A small round sensor board has to sit on the tip of a fixed hollow shaft, centred on its axis. Design what holds it. Heights are from the shaft's tip, plus outward.

- Shaft: bore 10 mm, 11.5 deep, with an 11 mm groove from -10.2 to -8.7. A half-round notch, 3 mm across, in the tip sets the angle.
- Board: 12.8 mm across, 1 thick, underside at 4, two 1.6 × 4 thread-forming screws at 4.3 either side of the axis. Four thin wires drop from it into the shaft.
- A turning magnet's face is at 8.
- At assembly a bearing with a 15 mm bore slides over the whole thing and onto the shaft, which must not knock the board.

The load is only handling and vibration. It can get to 100 °C in there. We build 10,000 a year, and there is no access for tools once that bearing is on.

Everything must pass a 15 mm bore, so the outside is 14.8 mm. A nose with a wall of about 0.9 mm surrounds the board and rises to 7.5 mm, just short of the magnet. It takes the knocks and leads the bearing on. At the board's height it leaves 0.04 mm all round, which centres the sensor.

Glass-filled nylon stands the heat, and moulding gives nose, posts and hooks in one piece. The spigot is 10.09 mm across, a light press in the 10 mm bore, and 6 mm deep.

Two hooks reach down to the groove with 0.4 mm barbs. They are about 1 mm thick and 8.9 mm long, so going in strains them under 1%. Windows through the deck beside them let the mould form the barbs without slides.

A tab fits the shaft's notch. Two posts carry the screws and are tied to the nose, and the open middle passes the wires.

The model, in build123d:

```python
"""Encoder holder. The shaft's tip is at z = 31, and +z points outward: take 31 off a z here to get the height from the tip."""

from functools import cache
from build123d import *

JOURNAL_R = 7.5
BEARING_W = 9
OUTBOARD_Z = 22
POCKET_Z = OUTBOARD_Z + BEARING_W
BORE_R, AXLE_TIP_Z = 3.75, POCKET_Z
HOLDER_SEAT_R = 5
CATCH_Z = 22.3
NOTCH_D, NOTCH_Z = 3, AXLE_TIP_Z + 0.2        # clocks the encoder holder
HOLDER_R, HOLDER_T, HOLDER_PRESS, HOLDER_FOOT_Z, NOSE_Z = JOURNAL_R - 0.1, 1.5, 0.045, 25, 38.5
HOOK_ANGLE, HOOK_SPAN, HOOK_SLIT, HOOK_R, BARB, HOOK_PLAY, HOOK_END_Z = 90, 28, 14, 4.9, 0.4, 0.15, 20.5
ENCODER_Z = 35
ENCODER_R = 6.4
ENCODER_PLAY = 0.04
ENCODER_SCREW_AT = 4.3
ENCODER_POST_D = 3.6
ENCODER_PILOT_D = 1.35
ENCODER_PILOT_DEPTH = 3.5
UP = (Align.CENTER, Align.CENTER, Align.MIN)


def outline(points, plane=Plane.XZ):
    """A closed outline through (u, v) or (u, v, corner radius); on the XZ plane u is the radius."""
    with BuildSketch(plane) as sketch:
        Polygon(*[p[:2] for p in points], align=None)
        for u, v, radius in (p for p in points if len(p) > 2):
            fillet(sketch.vertices().sort_by_distance((u, v, 0))[0], radius)
    return sketch.sketch


ENCODER_SCREWS = [(side * ENCODER_SCREW_AT, 0) for side in (1, -1)]


def at_hooks(section, span):
    """A section revolved through span degrees at each of the holder's two hooks."""
    with BuildPart() as sectors:
        for angle in (HOOK_ANGLE, HOOK_ANGLE + 180):
            revolve(outline(section, Plane.XZ.rotated((0, 0, angle - span / 2))), Axis.Z, span)
    return sectors.part


DECK_Z, BARB_R, BARB_Z = AXLE_TIP_Z + HOLDER_T, HOLDER_SEAT_R + BARB, CATCH_Z - HOOK_PLAY
HOOK_FACE = [(BARB_R, BARB_Z), (HOOK_R, BARB_Z), (HOOK_R - 0.1, DECK_Z)]
HOOK_WINDOW = [*HOOK_FACE[1:], (BARB_R + 0.7, DECK_Z), (BARB_R + 0.4, BARB_Z)]


@cache
def make_encoder_holder():
    """The spigot centres it, the tab clocks it, and two hooks lock it in the axle. Its nose centres and guards the board, and leads the axle into the bearing."""
    spigot_r, foot_z, gap_r, seat_r = HOLDER_SEAT_R + HOLDER_PRESS, HOLDER_FOOT_Z, BARB_R + 1, ENCODER_R + ENCODER_PLAY
    with BuildPart() as holder:
        revolve(outline([
            (BORE_R - 0.5, foot_z), (spigot_r - 0.3, foot_z), (spigot_r, foot_z + 0.6), (spigot_r, AXLE_TIP_Z, 0.35), (HOLDER_R, AXLE_TIP_Z),
            (HOLDER_R - 0.07, NOSE_Z - 0.8), (HOLDER_R - 0.37, NOSE_Z), (seat_r + 0.07, NOSE_Z), (seat_r - 0.05, DECK_Z), (BORE_R - 0.5, DECK_Z)]), Axis.Z)
        # Gaps in the spigot, a hook in each, and its window
        add(at_hooks([(BORE_R - 1, foot_z), (gap_r, foot_z), (gap_r, AXLE_TIP_Z), (BORE_R - 1, AXLE_TIP_Z)], HOOK_SPAN + 2 * HOOK_SLIT), mode=Mode.SUBTRACT)
        add(at_hooks([(BORE_R - 0.5, HOOK_END_Z), (HOOK_R - 0.2, HOOK_END_Z), (BARB_R, BARB_Z - 0.4), *HOOK_FACE, (BORE_R - 0.5, DECK_Z)], HOOK_SPAN))
        add(at_hooks(HOOK_WINDOW, HOOK_SPAN + HOOK_SLIT), mode=Mode.SUBTRACT)
        # The drafted bore, which thins the hooks toward their ends
        with Locations((0, 0, HOOK_END_Z)):
            Cone(BORE_R + 0.25, BORE_R, DECK_Z - HOOK_END_Z, align=UP, mode=Mode.SUBTRACT)
        # Tab that sits in the axle's notch
        with BuildSketch(Plane.YZ.offset(HOLDER_SEAT_R - 0.3)):
            with Locations((0, NOTCH_Z - 0.1)):
                Circle(NOTCH_D / 2 - 0.15)
        extrude(amount=HOLDER_R - HOLDER_SEAT_R)
        # Screw posts, tied to the nose
        with BuildSketch(Plane.XY.offset(AXLE_TIP_Z)):
            with Locations(ENCODER_SCREWS):
                Circle(ENCODER_POST_D / 2)
            with PolarLocations(ENCODER_SCREW_AT, len(ENCODER_SCREWS)):
                Rectangle(ENCODER_R + 0.3 - ENCODER_SCREW_AT, ENCODER_POST_D, align=(Align.MIN, Align.CENTER))
        extrude(amount=ENCODER_Z - AXLE_TIP_Z)
        with Locations([(*at, ENCODER_Z) for at in ENCODER_SCREWS]):
            Hole(ENCODER_PILOT_D / 2, ENCODER_PILOT_DEPTH)
    return holder.part


result = make_encoder_holder()
```
